- Closes the hub of a robot's driven wheel, so that road dirt stays off the wheel bolt. It comes off to reach that bolt.
- Hub face: flat, 82 across, with a 42 recess in the middle. The bolt's head ends 2 mm below the face.
- Fixing points: four M4 threads, 9 deep, on a 64 mm circle.
- The cap is the outermost point beside the wheel and may stand out 8 mm at most. It will brush against kerbs and door frames.
- Outdoor use. 300 a year.

The cap carries no drive load, but it is the first thing to touch a door frame. I make it a solid disc of 6061, turned from bar, 82 across to match the hub and 5 thick. That stays inside the 8 mm allowed.

The bolt's head ends below the hub face, so the back can be plain and flat. Nothing needs to be hollowed out.

Four countersunk M4 screws leave no heads to catch. The countersink is about 9 across, which on the 64 circle leaves 2.5 mm of flat face before the chamfered edge. Five millimetres of thickness holds the full cone with a straight hole of 2.8 below it. An M4 × 12 screw then reaches 7 into the 9 mm thread. The outer edge has a 2 mm chamfer, so that the cap slides off a frame and doesn't hook on it.

The part in build123d (millimetres):

```python
"""Hub cap."""

import math
from build123d import *

def circle(d, count, start=0, x=0, y=0):
    return [(x + d / 2 * math.cos(a), y + d / 2 * math.sin(a)) for a in (math.radians(start + 360 * k / count) for k in range(count))]


CLEAR = {2.5: 2.9, 3: 3.4, 4: 4.5, 5: 5.5, 6: 6.6, 8: 9.0}
HUB_SCREWS = circle(64, 4, 45)
STAND = (Align.CENTER, Align.CENTER, Align.MIN)
CUT = Mode.SUBTRACT


def outline(points, inset=0):
    """A face through corners (x, y) or (x, y, radius), drawn in by inset."""
    sense = math.copysign(1, sum(a[0] * b[1] - a[1] * b[0] for a, b in zip(points, points[1:] + points[:1])))
    corners = []
    for a, b, c in zip(points[-1:] + points[:-1], points, points[1:] + points[:1]):
        u, v = ((Vector(q[:2]) - Vector(p[:2])).normalized() for p, q in ((a, b), (b, c)))
        shift = Vector(-u.Y - v.Y, u.X + v.X) * (sense * inset / (1 + u.dot(v)))
        corners.append((Vector(b[:2]) + shift, b[2] - inset * sense * math.copysign(1, u.cross(v).Z) if len(b) > 2 else 0))
    face = Face(Wire.make_polygon([p for p, _ in corners]))
    for point, radius in corners:
        if radius > 0:
            face = face.fillet_2d(radius, [face.vertices().sort_by_distance(point)[0]])
    return face if face.normal_at().Z > 0 else -face


def level(z, up=1):
    return Plane((0, 0, z), (up, 0, 0), (0, 0, up))


def on(plane, spots=((0, 0),)):
    return [Location(plane) * Pos(*spot) for spot in spots]


def rod(d, z0, z1, plane=Plane.XY, spots=((0, 0),), mode=Mode.ADD):
    with Locations(*on(plane.offset(z0), spots)):
        Cylinder(d / 2, z1 - z0, align=STAND, mode=mode)


def turned(profile, mode=Mode.ADD):
    """Corners (radius, z), revolved about Z."""
    return revolve(Plane.XZ * outline(profile), Axis.Z, mode=mode)


def drill(plane, spots, d, depth):
    rod(d, -depth, 0, plane, spots, CUT)


def countersink(plane, spots, size, depth):
    """For ISO 10642."""
    drill(plane, spots, CLEAR[size], depth)
    with Locations(*on(plane.offset(-1.12 * size), spots)):
        Cone(0, 1.12 * size, 1.12 * size, align=STAND, mode=CUT)


with BuildPart() as cap:
    turned([(0, 0), (41, 0), (41, 3), (39, 5), (0, 5)])
    countersink(level(5), HUB_SCREWS, 4, 5)

result = cap.part
```
